The laser scanner on top of our sweeper sits under a small steel roof, carried by a single post behind it. The roof is too weak where it meets the post, and needs a stiffener.

Put the datum in the corner between the post's front face and the roof's underside. The roof is 2 mm thick and reaches 62 mm forward. At the post it is only 16 mm wide. The post is 12 mm wide. The scanner's top is 12 mm below the roof; its axis is 28 mm forward and its top 19 mm in radius. It must be removable forwards, and its view must stay clear. Someone may lean on the roof's front edge with 200 N. Post and roof are mild steel. One per machine, 400 a year.

The load bends the roof most at the post: 200 N × 62 mm = 12.4 N·m. The roof alone, 16 × 2 mm there, would see over 1,100 MPa and fold. It needs depth, and there are 12 mm above the scanner.

The stiffener is an upright rib, 7 mm deep and 6 thick, under the roof's centreline. Together with the roof it brings the stress down to about 125 MPa. It leaves 5 mm above the scanner.

The bending falls off towards the front, so the rib keeps its full depth for 13.5 mm and then tapers to 3 mm. It is 54 mm long and stops 8 mm short of the roof's edge.

It is mild steel, to weld to post and roof, and laser-cut flat. At 6 mm it is half the post's width, which leaves room for a weld on both sides.

CAD program (CadQuery, mm):

```python
"""Lidar rib. Drawn flat from the corner between post and roof: x runs rearward, y up, and z across from one side face, so the roof's centreline is at half the thickness."""

import cadquery as cq

ROOF_RIB = (54, 7, 6)

length, depth, thick = ROOF_RIB
result = (
    cq.Workplane("XY")
    .polyline([(0, 0), (-length, 0), (-length, -3), (-length / 4, -depth), (0, -depth)])
    .close()
    .extrude(thick)
)
```
